In a small outrunner motor for a racing drone, this part holds the stator and both bearings. Heights run from the mounting face, on the motor's axis.

- Mounting pad: 30 mm across, 2 mm thick, with M3 x 6 screws from below on a 16 mm circle. Air comes through three 6 mm vents at 9.5 mm radius; three wires enter on the fourth side.
- Stator: 11 mm bore, from 6.4 to 13.4 mm. Its windings reach down to 4.65 mm, from 6.5 mm radius outward.
- Two bearings, 4 x 9 x 4 mm, at 0.6 to 4.6 and 9.4 to 13.4 mm. Their inner rings are drawn together by a light preload.
- The rotor's 29 mm ring turns above 5.6 mm, with 0.2 mm between magnets and stator.
- Rotor pull 25 N upward, through the lower bearing; torque 0.23 N m; 46,000 rpm.
- 40 a year.

A 0.2 mm air gap leaves little room for runout, so the two bearing seats and the stator's seat are turned in one chucking. Aluminium 7075 is light, carries heat from the stator to the pad and holds M3 threads.

The seats are 8.99 mm for a light press, and the outer rings go in with retaining compound: when 100 K warmer, a seat has outgrown its steel ring by about 0.01 mm, which is the whole press. Between them the bore narrows to 8 mm; this shoulder spaces the outer rings and takes the 25 N from the lower one. The tube's outside is 10.96 mm, which leaves glue play in the stator and a wall of about 1 mm. A 12.4 mm step carries the stator at 6.4 mm.

The foot is 26 mm across and 4 mm high. That fills the screws' thread and stays 0.65 mm below the windings. Four round bays, milled afterwards, pass air and wires and leave 1.5 mm of metal beside each thread.

CAD program (build123d, mm):

```python
"""Motor base."""

from build123d import *

LOW = (Align.CENTER, Align.CENTER, Align.MIN)
CUT = Mode.SUBTRACT
MOTOR_PCD = 16
STATOR_H = 7
STATOR_Z = 6.4
FOOT_D, FOOT_H, FOOT_BAY_R, FOOT_BAY_AT = 26, 4, 6.5, 13.3
TUBE_D, TUBE_SHOULDER_D, TUBE_BORE = 11, 12.4, 8
BEARING_OD = 9
BEARING_W = 4
BEARING_Z = 0.6
BEARING_SEAT = BEARING_OD - 0.01  # N7, a light press
STATOR_TOP = STATOR_Z + STATOR_H
GLUE = 0.04
LEAD = 0.3


def turned(points):
    """A half section, radius against height, to revolve about z."""
    with BuildSketch(Plane.XZ) as half:
        Polygon(*points, align=None)
    return half.sketch


seat, tube, shoulder = BEARING_SEAT / 2, (TUBE_D - GLUE) / 2, TUBE_SHOULDER_D / 2
low, high = BEARING_Z + BEARING_W, STATOR_TOP - BEARING_W
with BuildPart() as base:
    revolve(turned([(seat + LEAD, 0), (FOOT_D / 2, 0), (FOOT_D / 2, FOOT_H - 1.5), (FOOT_D / 2 - 1.5, FOOT_H), (shoulder, FOOT_H), (shoulder, STATOR_Z),
                    (tube, STATOR_Z), (tube, STATOR_TOP - LEAD), (tube - LEAD, STATOR_TOP), (seat + LEAD, STATOR_TOP), (seat, STATOR_TOP - LEAD), (seat, high),
                    (TUBE_BORE / 2, high), (TUBE_BORE / 2, low), (seat, low), (seat, LEAD)]), Axis.Z)
    with PolarLocations(FOOT_BAY_AT, 4):
        Cylinder(FOOT_BAY_R, FOOT_H, align=LOW, mode=CUT)
    with PolarLocations(MOTOR_PCD / 2, 4, 45):
        Cylinder(1.5, FOOT_H, align=LOW, mode=CUT)

result = base.part
```
